Eight contacts of 0.4 × 0.49 mm strip need a carrier that keeps them apart inside a socket, stops the wire cover and takes a 50 N cable pull. From the middle of the socket face's lower edge, the socket gives a tunnel 11.6 mm wide, roofed 5.1 mm up, a floor 1.3 mm up falling 0.5° rearward, and a pocket 4.2 mm wide ending 31.55 mm back; the springs pivot at 1.02 mm pitch, 5.2 to 5.6 mm back, 3.3 to 3.5 mm up, runs mostly lie 1.5 to 1.9 mm up, and forks 2.3 mm wide stand at ±1.8 and ±4.95 mm, 20 mm back, and ±1.42 and ±4.27 mm, 24.3 mm back. The cover seats 5.1 mm up, with a ledge 12.8 mm up and 17.5 mm back to be held down; the cable is 5.5 to 6.5 mm across, and 2,000,000 V-0 carriers are needed yearly. A plug slides in over the carrier's front, its underside 4.85 mm up, as far as 8.8 mm back. The socket's heels lie under the carrier's side walls, their tops 0.2 mm below the face's edge, and end 16.2 mm back. The cover's side hooks, 10 mm apart and 31.2 to 33.9 mm back, catch first under a lip on the carrier's tail, then under the socket's floor.

Each strip is hooked over the carrier's front, and its run and fork are then swung up from below, so the grooves can open downward and a plain two-plate mould makes them. The material is PC V0, which is stiff enough for thin ribs and tough enough for a snap.

Each groove is 0.62 mm wide for the 0.49 mm strip. Toward the front it deepens at 4°, so that a run can rise as its spring rocks on a rounded mandrel of 1.12 mm radius. The fork slots are 0.08 mm narrower than the forks, which are pressed in.

The upright catch reaches 0.7 mm over the cover's ledge. It is about 1.3 mm thick at the root and 9.4 mm high, so releasing it strains it by 1.5 × 1.3 × 0.7 / 9.4² = 1.5%.

Behind the forks, a yoke with barbed jaws narrows to about 4.6 mm and bites the cable. Its pull leaves through a ramp in the socket's pocket, at 50 / (4 × 0.65) = 19 MPa.

CAD program (FreeCAD, mm):

```python
"""Sled."""

import FreeCAD as App
import Part
from FreeCAD import Vector
from math import cos, radians, sin, tan

DRAFT = 0.5
SLOPE = tan(radians(DRAFT))
GAP = 0.05
PLAY = 0.1
FAR = 60  # beyond every piece
COLLAR_END = 14.5
PITCH = 1.02
STOP_Y = 8.8
COMB_Y = 9.4
FLOOR_Z = 1.3
TAIL_END = 34.1
RAMP_W, RAMP_Y, RAMP_END, RAMP_H = 4, 29, 31.5, 0.65
PINS = range(1, 9)
STRIP_T = 0.4
BEND_R = 0.8
RUN_Z = 1.5
NOSE_Y = 4.75
NOSE_R = 1.12
SPRING_ANGLE = 30
SPRING_WAY = Vector(cos(radians(SPRING_ANGLE)), sin(radians(SPRING_ANGLE)))
RUN_1_X, RUN_5_X = 2.5, 0.55
BRIDGE_PIN, BRIDGE_Y, BRIDGE_L, BRIDGE_H, BRIDGE_ANGLE = 4, 20.5, 2.1, 0.9, 45
OUTER_PINS = (2, 5, 7)
TOP_PINS, BOTTOM_PINS = (2, 3, 6, 7), (1, 4, 5, 8)  # the cap's two rows of wires, for T568A or B
TOP_ROW = (4.95, 1.8, -1.8, -4.95), 20, 10.3  # x and y of the forks, z of the wires
BOTTOM_ROW = (4.27, 1.42, -1.42, -4.27), 24.3, 7.6
FORK_W = 2.3
FORK_OVER = 1.6
STEP_Y = 6.9  # runs 2 and 7 have stepped aside here
ROUTES = {1: (RUN_1_X, [(RUN_1_X, 17.5), (3.54, 18.5)]), 2: (3.5 * PITCH, [(3.5 * PITCH, 6), (4.45, STEP_Y)]),
          3: (1.5 * PITCH, []), 4: (-RUN_5_X, [(-RUN_5_X, BRIDGE_Y - 0.5), (RUN_5_X, BRIDGE_Y + 0.5)])}
BODY_W, SKIRT_X, SKIRT_Z, SEAT_Z = 14.6, 6.1, -1.2, 5.1
SLED_W, SLED_Y, RAIL_X, RAIL_Z = 11.2, 3.7, 3.95, 4.8
SHIELD_END, SHIELD_TOP, POST_X, POST_TOP, SIDE_Y, SIDE_END = 17.3, 14, 6, 12.5, 17.8, 23.3
PARTING_Z, DECK_Z, DIP_Y, GROOVE_W, SLED_CHAMFER, TOWER_L = 2.6, 3.5, 7.8, 0.62, 1.2, 2.8
MANDREL_BACK = dict(zip(PINS, (0.6, 1, 0.5, 0.6, 1, 0.5, 1, 0.6)))  # so that the noses can close, and all springs press alike
RELIEF_Y, OUTER_RELIEF_Y, RELIEF_ANGLE = 10.5, 14.5, 4  # from here the grooves deepen toward the noses, so that the runs can rise
PRESS = 0.08  # a fork's hips are so much wider than its slot
CATCH_W, CATCH_T, CATCH_BARB_W, CATCH_BARB_END = 10, 1.1, 5, 18.2
YOKE_Y, YOKE_END, YOKE_TOP, WAIST_X, CLICK_Z = 29, 31.1, 11.3, 5, 2.3
GRIP_YS, GRIP_L, SADDLE_W, SADDLE_Z = (29.9, 32.5), 1.2, 8, 8
JAWS = [(0.8, 6.3), (2.25, 7.7), (2.35, 9.3), (3.4, YOKE_TOP)]  # half the notch, for cable 5.5 to 6.5 across
CAP_Y = 18.9
CAP_TOP = 12.8
BLOCK_END = 25.7
HOOK_X = 5


def level(z):
    """The flat plane at z; it faces up."""
    return App.Placement(Vector(0, 0, z), App.Rotation())


def across(y):
    """The upright plane at y; it faces the front."""
    return App.Placement(Vector(0, y, 0), App.Rotation(Vector(1, 0, 0), 90))


def along(x):
    """The upright plane at x, with coordinates (y, z); it faces +x."""
    return App.Placement(Vector(x, 0, 0), App.Rotation(Vector(1, 1, 1), 120))


def rect(u0, u1, v0, v1):
    return [(u0, v0), (u1, v0), (u1, v1), (u0, v1)]


def both_sides(half):
    return half + [(-u, v) for u, v in reversed(half)]


def left(a, b):
    """The unit vector to the left of the way from a to b."""
    way = (b - a).normalize()
    return Vector(-way.y, way.x)


def inset(outline, amount):
    """A counterclockwise outline with all its sides moved in, and its corners kept sharp."""
    points = [Vector(*point) for point in outline]
    sides = [left(a, b) for a, b in zip(points, points[1:] + points[:1])]
    moved = [p + (a + b) * (amount / (1 + a.dot(b))) for p, a, b in zip(points, sides[-1:] + sides[:-1], sides)]
    return [(p.x, p.y) for p in moved]


def polygon_face(points):
    return Part.Face(Part.makePolygon([*points, points[0]]))


def prism(plane, outline, depth, taper=0):
    """An outline extruded from a plane; with a positive taper its sides lean in as it goes."""
    start = [plane.multVec(Vector(u, v, 0)) for u, v in outline]
    if not taper:
        return polygon_face(start).extrude(plane.Rotation.multVec(Vector(0, 0, depth)))
    end = [plane.multVec(Vector(u, v, depth)) for u, v in inset(outline, abs(depth) * tan(radians(taper)))]
    sides = zip(start, start[1:] + start[:1], end[1:] + end[:1], end)
    return Part.makeSolid(Part.makeShell([polygon_face(ring) for ring in (start, end, *sides)]))


def bar(profile, width=FAR, x=0):
    """A side profile (y, z) extruded to a width about x."""
    return prism(along(x - width / 2), profile, width)


def floor_z(y):
    return FLOOR_Z - y * SLOPE


def lane(pin):
    return (4.5 - pin) * PITCH


def nose(pin):
    """Centre (y, z) and inside radius of the nose bend. The outer noses take a smaller one, so that all springs lie in one plane."""
    radius = BEND_R if pin in OUTER_PINS else NOSE_R
    return NOSE_Y - (NOSE_R - radius) / tan(radians(SPRING_ANGLE / 2)), RUN_Z + STRIP_T + radius, radius


def mandrel(pin):
    """Centre (y, z) of the round on which a spring rocks."""
    return Vector(*nose(3)[:2]) + SPRING_WAY * MANDREL_BACK[pin]


def fork_place(pin):
    """x and y of a contact's fork, and z of its wire."""
    pins, (columns, y, z) = (TOP_PINS, TOP_ROW) if pin in TOP_PINS else (BOTTOM_PINS, BOTTOM_ROW)
    return columns[pins.index(pin)], y, z


def route(pin):
    """The run's centre line from the nose to the fork."""
    side, (start, corners) = (1, ROUTES[pin]) if pin in ROUTES else (-1, ROUTES[9 - pin])
    line = [(side * start, nose(pin)[0]), *[(side * x, y) for x, y in corners]]
    return line + [(line[-1][0], fork_place(pin)[1] - BEND_R - STRIP_T / 2)]


def bridge(pin, z, spare=0):
    """The corners (y, z) of the bridge in a run at height z, from front to rear, with room to spare at each end. Most runs have none."""
    top, ramp = BRIDGE_L / 2 + spare, BRIDGE_H / tan(radians(BRIDGE_ANGLE))
    return [(BRIDGE_Y - u, z + v) for u, v in both_sides([(top + ramp, 0), (top, BRIDGE_H)])] if pin == BRIDGE_PIN else []


def band(line, width):
    """The outline of a strip along a line of points, with mitred corners and square ends."""
    points = [Vector(*point) for point in line]
    sides = [left(a, b) for a, b in zip(points, points[1:])]
    mitres = [(a + b) * (width / 2 / (1 + a.dot(b))) for a, b in zip(sides[:1] + sides, sides + sides[-1:])]
    outline = [p - m for p, m in zip(points, mitres)] + [p + m for p, m in zip(points, mitres)][::-1]
    return [(p.x, p.y) for p in outline]


def fork_slot(pin):
    """A fork's slot from the side, under and over the deck. Each part backs one face of the fork, and flares at the other to let it swing in."""
    _, y, wire_z = fork_place(pin)
    front, rear = y - STRIP_T / 2 - GAP, y + STRIP_T / 2 + GAP
    lean = (wire_z + FORK_OVER - SEAT_Z) / (y - NOSE_Y)
    throat = [(rear, DECK_Z), (front, DECK_Z)]
    return throat + [(front - lean * SEAT_Z, 0), (rear, 0)], throat + [(front, SEAT_Z), (rear + lean * (SEAT_Z - DECK_Z), SEAT_Z)]


def relief(y, z):
    """A line from the front that falls to (y, z) at the grooves' angle."""
    return [(0, z + y * tan(radians(RELIEF_ANGLE))), (y, z)]


def sled_cores():
    """The sled's hollows that open downward: for each contact a groove and room for neck and fork, and the window under the catch's barb."""
    roof = RUN_Z + STRIP_T + GAP
    window = rect(-CATCH_BARB_W / 2, CATCH_BARB_W / 2, SHIELD_END, CATCH_BARB_END)
    cores = prism(level(CAP_TOP + PLAY), window, -CAP_TOP, -DRAFT)
    for pin in PINS:
        (start, *corners, neck), (x, y, _) = route(pin), fork_place(pin)
        ramp = relief(OUTER_RELIEF_Y if pin in OUTER_PINS else RELIEF_Y, roof)
        depth = bar([(0, 0), *ramp, *bridge(pin, roof, 2 * PLAY), (FAR, roof), (FAR, 0)])
        groove = prism(level(0), band([(start[0], 0), *corners, (neck[0], y)], GROOVE_W), DECK_Z).common(depth)
        cores = cores.fuse(groove)
        cores = cores.fuse(bar(fork_slot(pin)[0], GROOVE_W, neck[0]))
        cores = cores.fuse(bar(fork_slot(pin)[0], FORK_W - PRESS, x))
    return cores


parting, front, lean = level(PARTING_Z), COLLAR_END + 2 * PLAY, (SHIELD_TOP - RAIL_Z) * SLOPE
inside = SKIRT_X - PLAY
plan = both_sides([(SLED_W / 2, SLED_Y), (SLED_W / 2, front), (BODY_W / 2, front), (BODY_W / 2, SIDE_END), (inside, SIDE_END),
                   (inside, BLOCK_END), (WAIST_X, BLOCK_END), (WAIST_X, YOKE_Y), (inside, YOKE_Y), (inside, YOKE_END),
                   (SLED_W / 2, YOKE_END), (SLED_W / 2, TAIL_END)])
sled = prism(parting, plan, SHIELD_TOP - PARTING_Z, DRAFT).fuse(prism(parting, plan, SKIRT_Z - PARTING_Z, DRAFT))

# Top: rails that rise behind the plug to fit the tunnel; then the posts and the yoke, between which the cap slides down to its seat
fit = SEAT_Z - GAP - PLAY
rails = [(0, RAIL_Z), (STOP_Y, RAIL_Z), (COMB_Y, fit), (front + GAP, fit), (front + GAP + lean, SHIELD_TOP), (0, SHIELD_TOP)]
sled = sled.cut(bar(rails))
behind = [(SHIELD_END, SHIELD_TOP), (SHIELD_END, POST_TOP), (CAP_Y - GAP - lean, POST_TOP), (CAP_Y - GAP, SEAT_Z),
          (BLOCK_END - GAP, SEAT_Z), (BLOCK_END - GAP, DECK_Z), (YOKE_Y + GAP / 2, DECK_Z), (YOKE_Y + PLAY, YOKE_TOP - 1),
          (YOKE_Y + 0.6, YOKE_TOP), (YOKE_END - 0.6, YOKE_TOP), (YOKE_END - PLAY, YOKE_TOP - 1), (YOKE_END - GAP / 2, DECK_Z),
          (FAR, DECK_Z), (FAR, SHIELD_TOP)]
sled = sled.cut(bar(behind))

# The deck is sunk under the springs, between the posts and under the trimmed wires, leaving a tower for each row of forks
crown = mandrel(2).x + 0.6
sled = sled.cut(bar([(crown, RAIL_Z), (DIP_Y, DECK_Z), (SHIELD_END, DECK_Z), (SHIELD_END, FAR), (crown, FAR)], 2 * RAIL_X))
for z, start, end in ((SEAT_Z, COLLAR_END, CAP_Y), (DECK_Z, COLLAR_END, CATCH_BARB_END + PLAY),
                      (DECK_Z, TOP_ROW[1] + TOWER_L / 2, BOTTOM_ROW[1] - TOWER_L / 2)):
    sled = sled.cut(prism(level(z), rect(-POST_X, POST_X, start, end), SHIELD_TOP, -DRAFT))

# The wall behind the housing is a catch; its barb snaps over the cap's front ledge
catch = rect(-CATCH_W / 2, CATCH_W / 2, SHIELD_END - CATCH_T - 2 * PLAY, SHIELD_END)
sled = sled.fuse(prism(level(DECK_Z), catch, SHIELD_TOP - DECK_Z, DRAFT))
sled = sled.fuse(bar([(SHIELD_END - 0.3, DECK_Z), (SHIELD_END, DECK_Z), (SHIELD_END, CAP_TOP + PLAY), (CATCH_BARB_END, CAP_TOP + PLAY),
                      (CATCH_BARB_END, CAP_TOP + 0.3), (SHIELD_END - PLAY, SHIELD_TOP), (SHIELD_END - 0.3, SHIELD_TOP)], CATCH_BARB_W))

# Underside: it lies on the tray, between side walls that clear the housing's heels; the ramp snaps into the tray
sled = sled.cut(bar([(0, FLOOR_Z), (FAR, floor_z(FAR)), (FAR, -FAR), (0, -FAR)], 2 * SKIRT_X))
sled = sled.cut(bar(rect(0, SIDE_Y, -FAR, 0))).removeSplitter()
toe = min(sled.Edges, key=lambda edge: edge.CenterOfMass.distanceToPoint(Vector(0, SLED_Y, FLOOR_Z)))
sled = sled.makeChamfer(SLED_CHAMFER, [toe])
ribs = [(0, 0), (RELIEF_Y, 0), *reversed(relief(RELIEF_Y, floor_z(RELIEF_Y)))]  # their edges follow the grooves up
sled = sled.cut(bar(ribs, 2 * lane(1)))
crest = floor_z(RAMP_END) - RAMP_H
sled = sled.fuse(bar([(RAMP_Y, floor_z(RAMP_Y)), (RAMP_END - 0.4, crest), (RAMP_END, crest), (RAMP_END, FLOOR_Z), (RAMP_Y, FLOOR_Z)], RAMP_W))

# The rails stand clear of the tray as far back as the step in runs 2 and 7, which slides in from the front
clear = [(0, 0), (0, FLOOR_Z + SLED_CHAMFER), (STEP_Y, FLOOR_Z + SLED_CHAMFER), (STEP_Y + SLED_CHAMFER, 0)]
sled = sled.cut(bar(clear).cut(bar(clear, 2 * lane(1))))

# First click: the cap's hooks ride over a lip on the tail and wait under it, with the wires just above the forks
edge = [(HOOK_X - PLAY, 0), (HOOK_X - PLAY, CLICK_Z), (SLED_W / 2, CLICK_Z), (SLED_W / 2, PARTING_Z), (HOOK_X, DECK_Z),
        (SKIRT_X, DECK_Z), (SKIRT_X, 0)]
lip = prism(across(YOKE_END), edge, YOKE_END - FAR)
sled = sled.cut(lip).cut(lip.mirror(Vector(0, 0, 0), Vector(1, 0, 0)))

# Cable grip: jaws with a barbed edge in the yoke, and a saddle behind it
saddle = rect(-SADDLE_W / 2, SADDLE_W / 2, GRIP_YS[1], GRIP_YS[1] + GRIP_L)
sled = sled.fuse(prism(level(DECK_Z), saddle, SADDLE_Z - DECK_Z, DRAFT))
sled = sled.cut(prism(level(DECK_Z), rect(-JAWS[-1][0], JAWS[-1][0], BLOCK_END, GRIP_YS[0]), YOKE_TOP, -DRAFT))
sled = sled.cut(prism(across(YOKE_Y), both_sides(JAWS), YOKE_Y - FAR))
for y in GRIP_YS:
    sled = sled.cut(prism(across(y + 0.25), both_sides(JAWS), -GRIP_L, -25))

# For each contact a groove, a mandrel between two ribs, and a slot into which its fork is pressed
sled = sled.cut(sled_cores())
sled = sled.cut(bar(rect(0, mandrel(3).x - NOSE_R + PLAY, 0, FAR), 2 * RAIL_X))
for pin in PINS:
    centre, dip = mandrel(pin), Vector(DIP_Y, DECK_Z)
    low = centre + Vector(0, -NOSE_R)
    tip = centre + Vector(-NOSE_R, 0)
    rear = centre + (dip - centre).normalize() * NOSE_R
    outline = Part.makePolygon([rear, dip, Vector(DIP_Y, SEAT_Z), Vector(0, SEAT_Z), Vector(0, 0), Vector(centre.x, 0), low])
    room = Part.Face(Part.Wire([*outline.Edges, Part.Arc(low, tip, rear).toShape()]))
    room.Placement = along(lane(pin) - GROOVE_W / 2)
    sled = sled.cut(room.extrude(Vector(GROOVE_W, 0, 0)))
    sled = sled.cut(bar(fork_slot(pin)[1], FORK_W - PRESS, fork_place(pin)[0]))

result = sled.removeSplitter()
Part.show(result)
```
